Two gas sensor heads on a firefighting robot need a dry, sturdy housing on the rear lid of its deck. Each head screws in by an M20 × 1.5 thread, seats on a hexagon 32 mm across flats, is 38 mm across at its widest and reaches 20 mm inward; both must face the rear, one above the other. The lid below is 3 mm thick, with a 60 mm hole for the leads and four M4 screws from underneath on a 108 mm circle, at 45° to the robot's length. A plug-in cover closes the top: it needs a 100 mm bore, 8 mm deep, and four M4 threads on a 108 mm circle. A stop button leaves a radius of 100 mm free, and the fire hose passes about 165 mm above. It must be tight to IP65 and stand knocks. Build rate: 20 a year.

Round seals at both ends suggest a round pot. It is turned from thick 6061-T6 tube to 116 mm outside and 100 mm inside. The 8 mm wall puts the M4 threads, on their 108 mm circle, in its middle.

It is 109 mm high. The sensors sit at 33 and 84 mm, so 13 mm remain between the 38 mm heads. Their faces need a flat seat: one is milled, about 34 mm wide, so that at most the tips of a hexagon, 37 mm across corners, overhang it. It leaves 5.5 mm of wall, more than three turns of the M20 thread.

At the bottom a flange, 128 mm across and 8 mm thick, has a step round its rim for an O-ring of 2.5 mm cord. The step is 2 mm deep, which squeezes the ring by 20 %. That ring lies outside the screws, so these stay dry. The top edge of the bore is chamfered to lead in the cover's seal.

The part in build123d (millimetres):

```python
"""Sensor pot."""

from functools import cache
from math import cos, dist, radians, sin, tan
from build123d import *

LEAD = 0.5  # lead-in chamfer
PITCH = {3: 0.5, 4: 0.7, 5: 0.8, 6: 1.0, 8: 1.25, 10: 1.5, 12: 1.75, 16: 1.5, 20: 1.5}
POT_D = 116
POT_BORE = 100
POT_H = 109
POT_FLANGE = 128
POT_PCD = 108
POT_FLAT = 55.5
SENSOR_ZS = (33, 84)
POT_FLAT_ZS = (12, POT_H - 4)


def polar(r, angle, centre=(0, 0)):
    return centre[0] + r * cos(radians(angle)), centre[1] + r * sin(radians(angle))


def ring_of(pcd, count, start=0):
    return [polar(pcd / 2, start + k * 360 / count) for k in range(count)]


def at(origin, z=(0, 0, 1), x=None):
    """A place: its origin, its z axis and, where that matters, its x axis."""
    return Plane(origin, x or ((1, 0, 0) if abs(z[0]) < 0.9 else (0, 1, 0)), z).location


def outline(points, plane=Plane.XY):
    """A polygon; a third number rounds that corner."""
    with BuildSketch(plane) as sketch:
        Polygon(*[p[:2] for p in points], align=None)
        for u, v, radius in (p for p in points if len(p) > 2):
            fillet(sketch.vertices().sort_by_distance((u, v, 0))[0], radius)
    return sketch.sketch


def turned(points, mode=Mode.ADD):
    """Revolves (r, z) points about Z; a third number chamfers that corner."""
    path = []
    for before, p, after in zip(points[-1:] + points[:-1], points, points[1:] + points[:1]):
        path += [tuple(p[i] + (q[i] - p[i]) * p[2] / dist(p[:2], q[:2]) for i in (0, 1)) for q in (before, after)] if len(p) > 2 else [p]
    revolve(outline(path, Plane.XZ), Axis.Z, mode=mode)


def rod(d, z0, z1, mode=Mode.ADD):
    with Locations((0, 0, (z0 + z1) / 2)):
        Cylinder(d / 2, abs(z1 - z0), mode=mode)


def block(x0, x1, y0, y1, z0, z1, mode=Mode.ADD):
    with Locations(((x0 + x1) / 2, (y0 + y1) / 2, (z0 + z1) / 2)):
        Box(abs(x1 - x0), abs(y1 - y0), abs(z1 - z0), mode=mode)


def drilled(places, d, depth):
    """Holes from each place, into the metal below it."""
    with Locations(*places):
        rod(d, 0, -depth, Mode.SUBTRACT)


def drill_point(d, depth):
    with Locations(Pos(0, 0, -depth) * Rot(180, 0, 0)):
        Cone(d / 2, 0, d / 2 / tan(radians(59)), align=(Align.CENTER, Align.CENTER, Align.MIN), mode=Mode.SUBTRACT)


def tapped(places, d, depth, pitch=None):
    """Blind threads: the tap drill goes two pitches deeper and ends in its point."""
    pitch = pitch or PITCH[d]
    core = round(d - pitch, 1)
    with Locations(*places):
        rod(d, 0, -depth, Mode.SUBTRACT)
        rod(core, 0, -depth - 2 * pitch, Mode.SUBTRACT)
        drill_point(core, depth + 2 * pitch)


def o_ring_rebate(d, z):
    """(r, z) points round the rim of a flange's face at z, for a cord of 2.5: 20 % squeeze."""
    return [(d / 2 - 3.8, z), (d / 2 - 3.8, z + 2), (d / 2, z + 2)]


def on(points, z, flip=False):
    """Places on the face at z, which looks up or, flipped, down."""
    return [Pos(x, y, z) * Rot(180 * flip, 0, 0) for x, y in points]


@cache
def make_sensor_pot():
    """X points to the rear."""
    with BuildPart() as part:
        turned([(POT_BORE / 2, 0, LEAD), *o_ring_rebate(POT_FLANGE, 0), (POT_FLANGE / 2, 8, 1), (POT_D / 2, 8, 2), (POT_D / 2, POT_H, LEAD), (POT_BORE / 2, POT_H, 1)])
        block(POT_FLAT, POT_D, -30, 30, *POT_FLAT_ZS, Mode.SUBTRACT)
        drilled([at((POT_FLAT, 0, z), (1, 0, 0)) for z in SENSOR_ZS], 20, 10)  # M20 x 1.5
        tapped(on(ring_of(POT_PCD, 4, 45), 0, True) + on(ring_of(POT_PCD, 4, 45), POT_H), 4, 12)
    return part.part


result = make_sensor_pot()
```
